- Rib behind a sloping hood on a robot. It stiffens the hood and carries the arm of a spray lance.
- Datum: lower edge of the hood's front face; x behind that face, y up along it.
- Hood: 3 mm thick, 121 long. The rib is glued to its back.
- Chute floor: 3 mm thick, starts at the hood's back at y 1 and lies 10° off square, falling away. It has a notch 10.2 long and 9.2 wide for the rib.
- Lance arm: 9 mm thick, underside at y 137, ends at x 55. It has a notch in that end's corner for the rib, 17.2 long and 7 wide, open at the end and at one side.
- A drum of 55 mm diameter turns about x 49, y 44. Keep 5 mm clear.
- Load: a 10 N knock from any side at the lance's tip, y 205.
- Needed: one. Spray and fertiliser dust.

The rib has to pass between hood and drum and then reach back over the drum to the arm. A flat outline does that in one piece, so it is laser-cut from 9 mm plywood and painted. The floor's notch sets the thickness.

Beside the drum it is 13 mm deep, from x 3 to 16, which leaves 49 − 27.5 − 16 = 5.5 mm. Above the drum it branches back to x 55 and rises as a leg 22 mm wide to y 137. A tenon 17 mm long goes up through the arm's notch and stands 2 mm proud of its open side. Below, a toe 10 mm long, turned by 10°, stands in the floor.

A sideways knock is the worst case. At the foot of the leg it gives 10 × 91 / (22 × 9² / 6) = 3.1 MPa, and at the tenon 3.0 MPa, both low for plywood. The joint with the arm would be weaker if it were only glued. Its notch is open at one side, so a knock that pulls the arm off the tenon would hang on the glue: 10 × 63.5 / (17 × 9² / 6) = 2.8 MPa, about all that a glued plywood edge bears. So the tenon has a hole of 3.2 mm through its side at x 46.5, y 141.5, for a 3 × 25 pan-head wood screw of stainless steel into the arm, which needs no countersink. The arm is drilled 2 mm wide and 16 mm deep through this hole once it is in place. Should the glue let go, the arm tips about the tenon's foot and the screw takes 10 × 68 / 4.5 = 151 N, less than half of what it holds 16 mm deep in a plywood edge. The long edge, up to y 114, gives the glue on the hood its length.

The model, in CadQuery:

```python
"""Lance spine."""

import math
import cadquery as cq

RED_T = 3
HOOD_LEAN = 33
CHUTE_FALL = 43
CHUTE_U = 1
CHUTE_SKEW = math.radians(CHUTE_FALL - HOOD_LEAN)
LANCE_ARM_U = 137
LANCE_ARM = (26, 52, 9)
SPINE_T = 9
SPINE_DEPTH = 13
SPINE_BRANCH = (96, 114)
SPINE_LEG = 22
SPINE_TENON = 17
SPINE_TOE = 10
SPINE_HOLE = 3.2  # for a 3 x 25 wood screw

# braces the hood and carries the lance's arm; x is behind the hood's face, y up it
back, front, (low, high) = RED_T + LANCE_ARM[1], RED_T + SPINE_DEPTH, SPINE_BRANCH
seat = CHUTE_U + RED_T / math.cos(CHUTE_SKEW)
spine = (
    cq.Workplane("XY")
    .polyline([
        (RED_T, seat), (front, seat - SPINE_DEPTH * math.tan(CHUTE_SKEW)), (front, low - 16), (back, low),
        (back, LANCE_ARM_U + LANCE_ARM[2]), (back - SPINE_TENON, LANCE_ARM_U + LANCE_ARM[2]),
        (back - SPINE_TENON, LANCE_ARM_U), (back - SPINE_LEG, LANCE_ARM_U), (back - SPINE_LEG, high), (RED_T, high),
    ])
    .close()
    .moveTo(back - SPINE_TENON / 2, LANCE_ARM_U + LANCE_ARM[2] / 2)
    .circle(SPINE_HOLE / 2)  # the screw holds the arm to the tenon
    .extrude(SPINE_T / 2, both=True)
)
toe = (
    cq.Workplane("XY")
    .transformed(offset=(RED_T, CHUTE_U, 0), rotate=(0, 0, -math.degrees(CHUTE_SKEW)))
    .rect(SPINE_TOE, 2 * RED_T, centered=False)
    .extrude(SPINE_T / 2, both=True)
)
spine = spine.union(toe)  # stands in the floor's notch

result = spine
```
